On a sprue picker, the carriage hangs from a small upright air cylinder. This part holds that cylinder between two guide rods, at a height the setter chooses by hand.

Positions from the midpoint between the rods:
- rods: 16 mm hardened shafts at ±70 mm;
- cylinder: at the centre, nose down, with an M22 x 1.5 thread 20 mm long and a 6 mm jam nut on top;
- upper stop: an M10 x 1 shock absorber at +24 mm, adjustable in height;
- side rails: their edges stand at ±96 mm.

It must slide freely when loosened, hold 250 N up or down when tight, and leave the rods unmarked. Tools reach it from one long side only. 300 a year.

To grip hardened rods without marking them, I let the part close round them. It is a bar of 6061, 28 x 15 mm and 184 long, which stays 4 mm clear of each side rail. The rod bores are reamed 16.03 mm in one set-up, so the bar slides without binding.

A 1.5 mm slit runs from each bore out through the bar's end. An M6 screw crosses it 15 mm beyond the rod's centre and pulls the two halves together. Both heads lie on the same long side, and the far half is threaded, so no nut has to be held.

The cylinder's nose screws into the middle and is locked by its nut; the absorber has its own thread beside it. The weakest section is at the nose, where 6 mm of the width is left: 250 N × 140 / 4 = 8.8 N m on 225 mm³ gives 39 MPa, safe in this alloy.

The model, in CadQuery:

```python
"""Crossbar. Clamps onto both rods by its slit ends."""

import cadquery as cq

SIDES = (-1, 1)
CLEAR = {3: 3.4, 4: 4.5, 5: 5.5, 6: 6.6, 8: 9}
LEAD_IN = 0.5
SLIP = 0.03
KICK_RAM_NOSE = 22
KICK_ABSORBER_THREAD = 10
CROSSBAR_Z = (352, 367)
BAR_T = 28
ROD_D = 16
ROD_Y = 70
CROSSBAR_L, CLAMP_Y, SLIT = 184, 85, 1.5
UPPER_STOP_Y = 24


def drilled(spots, d, depth):
    """Round cutters along X from the middle of the bar."""
    return (
        cq.Workplane("YZ", origin=(0, 0, height / 2))
        .pushPoints(spots)
        .circle(d / 2)
        .extrude(depth)
    )


height = CROSSBAR_Z[1] - CROSSBAR_Z[0]
bar = (
    cq.Workplane("XY")
    .box(BAR_T, CROSSBAR_L, height, centered=(True, True, False))
    .edges("|Z")
    .fillet(1)
)

# Fitted bores with a lead-in.
bar = (
    bar.faces(">Z")
    .workplane(origin=(0, 0, 0))
    .pushPoints([(0, s * ROD_Y) for s in SIDES])
    .hole(ROD_D + SLIP)
    .faces("<Z")
    .edges("%CIRCLE")
    .edges(cq.selectors.RadiusNthSelector(-1))
    .chamfer(LEAD_IN)
)

bar = (
    bar.faces(">Z")
    .workplane(origin=(0, 0, 0))
    .pushPoints([(0, 0)])
    .hole(KICK_RAM_NOSE)
    .pushPoints([(0, UPPER_STOP_Y)])
    .hole(KICK_ABSORBER_THREAD)
)

slits = (
    cq.Workplane("XY")
    .pushPoints([(0, s * (ROD_Y + CROSSBAR_L) / 2) for s in SIDES])
    .rect(SLIT, CROSSBAR_L - ROD_Y)
    .extrude(height)
)
clamps = [(s * CLAMP_Y, 0) for s in SIDES]
bar = (
    bar.cut(slits)
    .cut(drilled(clamps, 6, BAR_T))
    .cut(drilled(clamps, CLEAR[6], -BAR_T))
)

result = bar
```
